- Carries a rotor beyond each end and two landing legs on a survey drone, and hides the rotors' leads.
- Datum: the middle of its length. All positions are the same on both sides.
- Round clamps of 16 mm bore hold it: beam joints at 40 mm, leg clamps at 179 mm, motor mounts from 193 to 225 mm.
- Each needs a positive location: 2.5 mm dog points from above at 40 mm and from below at 179 mm, and a 3 mm dowel from above at 220 mm.
- A glued sleeve, 65 mm long with a 16.2 mm bore, covers the middle. It is open at the side over 57 x 15 mm.
- Two bundles of leads enter there from the side and leave at the ends. Their plugs are up to 5.5 mm across and 15 mm long.
- A glued plastic guide, 35.6 x 9.6 mm outside, lines the opening where they enter, so that no lead rubs on its edge.
- Load: 36 N upward at 270 mm on each side, plus landing shocks on the legs.
- Needed: 240 a year.

A plain tube serves every clamp, so I saw 16 x 1 mm drawn tube to 468 mm. Each end stands 9 mm past its motor mount's clamp and meets no other part, so the saw cut need not be accurate in length. But the leads leave over its inner edge, which the model leaves sharp, and vibration would chafe them there. Before the arm is made, that edge needs a 0.5 mm round at both ends, and the holes must be free of burrs inside, where the leads are drawn past.

The largest moment is at the beam joint: 36 N x 230 mm = 8.3 N m. Beside the locating hole that gives about 60 MPa. Flight alone would allow a softer alloy, but landings hit the legs far harder, and 7075-T6 yields at nearly twice the stress of 6061.

The leads enter through a 36 x 10 mm slot in one side wall. It lies near the neutral axis for lift, where it costs little stiffness, and it is long enough to turn a 15 mm plug into the 14 mm bore.

The locating holes are 0.05 mm over their pins and go through one wall only. One jig drills them all, so the tube itself sets where joints, legs and motors sit.

The model, in build123d:

```python
"""Arm."""

from build123d import *

ROTOR_X = 270
LEG_X = 179
SIDES = [-1, 1]
DOG_D = 2.5
PIN_D = 3
KEY_PLAY = 0.05
TUBE_D, TUBE_WALL = 16, 1
SPAR_X = 40
ARM_SLOT = (36, 10)  # the leads enter here
ARM_END, DOWEL_X = -36, -50  # both from the rotor's axis; the dowel alone places the motor mount, so the arm's sawn end needs no stop
ARM_L = 2 * (ROTOR_X + ARM_END)
ARM_HOLES = [(i * x, side, d + KEY_PLAY) for x, side, d in ((SPAR_X, 1, DOG_D), (LEG_X, -1, DOG_D), (ROTOR_X + DOWEL_X, 1, PIN_D)) for i in SIDES]  # x, top or bottom, diameter
UP = (Align.CENTER, Align.CENTER, Align.MIN)


def drill(places, diameter, z0, z1):
    """Takes upright holes from z0 to z1 out of the part that is being built."""
    with Locations(*[(x, y, min(z0, z1)) for x, y in places]):
        Cylinder(diameter / 2, abs(z1 - z0), align=UP, mode=Mode.SUBTRACT)


def tube(diameter, wall, length, plane):
    with BuildPart() as part:
        with BuildSketch(plane):
            Circle(diameter / 2)
            Circle(diameter / 2 - wall, mode=Mode.SUBTRACT)
        extrude(amount=length / 2, both=True)
    return part.part


blank = tube(TUBE_D, TUBE_WALL, ARM_L, Plane.YZ)
with BuildPart() as arm:
    add(blank)
    with BuildSketch(Plane.XZ):
        SlotOverall(*ARM_SLOT)
    extrude(amount=TUBE_D, mode=Mode.SUBTRACT)
    for x, side, d in ARM_HOLES:
        drill([(x, 0)], d, 0, side * TUBE_D)

result = arm.part
```
